- Fixed stop that holds a valve's stem upright while its length is gauged, once every 8 s; 2 a year.
- Datum: the valve's axis, at the underside of a 10 mm nest plate. The stem is 6 mm thick and comes down from above, perhaps a few degrees off.
- A soft jaw pushes the stem toward the anvil, to −x, with 295 N. It bears from 11 to 44 mm below the datum.
- The nest plate offers two M4 clearance holes at x −23, y ±11, and two 5 mm reamed holes at x −33, y ±11, with a round pin pressed into one and a diamond pin into the other, each standing 6 mm out. It ends at x −40.
- Room: 36 mm between side pieces, 45 mm down to a deck.
- The upright position must return after a change of anvil.

The stem meets a flat face along a line, again and again. With 295 N over 29 mm of shared length, the contact pressure is 0.418 × √(295 × 210,000 / (29 × 3)) = about 350 MPa, enough to wear a soft block. So I use 42CrMo4, hardened to 52 HRC and ground on the face and, square to it, on the top that seats against the plate.

The face stands at x −3, one stem radius from the axis, so a clamped stem is upright. At the top it leans back at 60° over 7 mm. This opens the entry by 4 mm for a stem that comes down crooked.

The block is sawn from flat bar, 37 × 35 × 40 mm, which leaves 5 mm above the deck. The push acts about 23 mm below the plate, and the block levers on its rear edge, 17 mm behind the screws. Each M4 takes about 200 N. Two reamed holes for the plate's pins bring a new anvil back to the same place; the diamond pin gives way along y, where the holes' spacing may differ by up to 0.1 mm.

The model, in CadQuery:

```python
"""Anvil, with its underside on z = 0; its top, at z = 40, lies against the underside of the nest plate, the datum."""

from math import radians, tan
import cadquery as cq

PITCH = {3: 0.5, 4: 0.7, 5: 0.8, 6: 1, 8: 1.25, 12: 1.75}
TAP_DRILL = {3: 2.5, 4: 3.3, 5: 4.2, 6: 5, 8: 6.8, 12: 10.2}
DOWEL_D, DOWEL_L, DOWEL_DRILL = 5, 12, 4.8  # ISO 2338 m6 in H7, half in each piece
VALVE_STEM = 6
ANVIL_BOLTS = [(-23, -11), (-23, 11)]
ANVIL_DOWELS = [(-33, -11), (-33, 11)]
ANVIL, ANVIL_LEAD = (40, 35, 40), (7, 60)  # its lead-in: height, angle


def drill(body, z, points, d, depth):
    """Holes into a face, which is a height."""
    return body.cut(cq.Workplane("XY", origin=(0, 0, z)).pushPoints(points).circle(d / 2).extrude(-depth))


def tap(body, z, points, m, depth):
    """Blind threads, drilled three pitches deeper."""
    body = drill(body, z, points, m, depth)
    return drill(body, z, points, TAP_DRILL[m], depth + 3 * PITCH[m])


def ream(body, z, points):
    """Blind holes for dowels, drilled deeper than they are reamed."""
    body = drill(body, z, points, DOWEL_D, DOWEL_L / 2 + 1.5)
    body = drill(body, z, points, DOWEL_DRILL, DOWEL_L / 2 + 2)
    for x, y in points:
        tip = cq.Solid.makeCone(
            DOWEL_DRILL / 2, 0.1, 1.4, pnt=cq.Vector(x, y, z - DOWEL_L / 2 - 2), dir=cq.Vector(0, 0, -1)
        )
        body = body.cut(cq.Workplane(obj=tip))
    return body


# it hangs under the nest plate
(back, wide, high), (rise, angle), face = ANVIL, ANVIL_LEAD, -VALVE_STEM / 2
anvil = (
    cq.Workplane("XZ")
    .polyline([(-back, 0), (face, 0), (face, high - rise), (face - rise / tan(radians(angle)), high), (-back, high)])
    .close()
    .extrude(wide / 2, both=True)
)
anvil = tap(anvil, high, ANVIL_BOLTS, 4, 11)
anvil = ream(anvil, high, ANVIL_DOWELS)

result = anvil
```
